- Drives a divider's two legs apart, keeps them seated on their pivot, and carries the handle on the tool's centreline.
- Datum: the pivot axis, with x along each leg toward its tail and y outward. Each leg is 6 mm thick and has a 60° notch in its outer face (y = 7.1), 2 mm deep, at x = 4.15.
- The legs open from 0 to 48°. Pressing inward at the notches, the spring must give each leg at least 200 N·mm about the pivot throughout.
- It must not slide sideways off the legs, and must turn them when the handle is twirled.
- The handle has a 4 mm neck and a keyed spigot, 3.5 mm wide and up to 1.5 mm thick, that passes through. It is pushed with 20 N.
- Workshop air, some oil. 3,000 a year, without press tools.

Squeezing two notches from outside, with a handle opposite, suggests a C-shaped band. Mine is 27.5 mm outside, in 1.2 × 12 mm spring steel strip, rolled 21.5° tighter than it sits so that it still presses at 48°. I estimate 250 N·mm there and 460 N·mm closed.

Closed, that is about 115 N at the ends and 1,150 MPa across what the handle's hole leaves of the crown. An oval, 6.5 mm along the strip and 1.5 mm across, removes little width and has no corners. I still expect 1,430 MPa at its edge, so the margin is thin.

Each end is forked. The strip's end rocks in the notch, and two ears 1.5 mm long straddle the leg with 0.2 mm to spare. Both edges of each end are rounded to 0.3 mm, as are the ears' tips: the corners of a square end would cut up to 0.12 mm into the notch's flanks.

The blank is laser-cut from annealed strip and rolled, then hardened, and tempered to 50 HRC on a mandrel that sets its size. Black oxide protects it; electroplating could make it brittle.

The model, in CadQuery:

```python
"""Bow spring. The origin is the centre of its circle, 17 mm from the pivot axis toward the handle, with the legs as drawn; x points to the handle."""

from math import asin, degrees
import cadquery as cq

OPEN = 18.4                     # angle between the legs, as drawn
LEG_T = 6                       # thickness of the bar
BOW_D, BOW_T, EAR_L = 27.5, 1.2, 1.5
BOW_W, FORK_W = 12, LEG_T + 0.2                         # strip, and the gap between its ears
OVAL_L, OVAL_W = 6.5, 1.5                               # the handle's hole lies along the strip and has no corners
END_X, END_Y, END_R = 4.1, 6.2, 0.3                     # the end's place on the leg, and its tumbled edges
BOW_R = (BOW_D - BOW_T) / 2
END = (cq.Location((0, 0, 0), (0, 0, 1), -OPEN / 2) * cq.Location((END_X, END_Y, 0))).toTuple()[0]
FORK_ANGLE = 180 - degrees(asin(END[1] / BOW_R) - END_R / BOW_R)
EAR_ANGLE = FORK_ANGLE + degrees(EAR_L / BOW_R)

fork = (
    cq.Workplane("XZ")
    .center(BOW_R, 0)
    .rect(2 * BOW_T, FORK_W)
    .revolve(360 - 2 * FORK_ANGLE, (-BOW_R, 0), (-BOW_R, 1))
    .rotate((0, 0, 0), (0, 0, 1), FORK_ANGLE)
)
oval = cq.Workplane("YZ").ellipse(OVAL_L / 2, OVAL_W / 2).extrude(BOW_D)

bow = (
    cq.Workplane("XZ")
    .center(BOW_R, 0)
    .rect(BOW_T, BOW_W)
    .revolve(2 * EAR_ANGLE, (-BOW_R, 0), (-BOW_R, 1))
    .rotate((0, 0, 0), (0, 0, 1), -EAR_ANGLE)
    .cut(fork)
    .edges("|Z")                                        # the strip's ends and the tips of the ears
    .fillet(END_R)
    .cut(oval)
)

result = bow
```
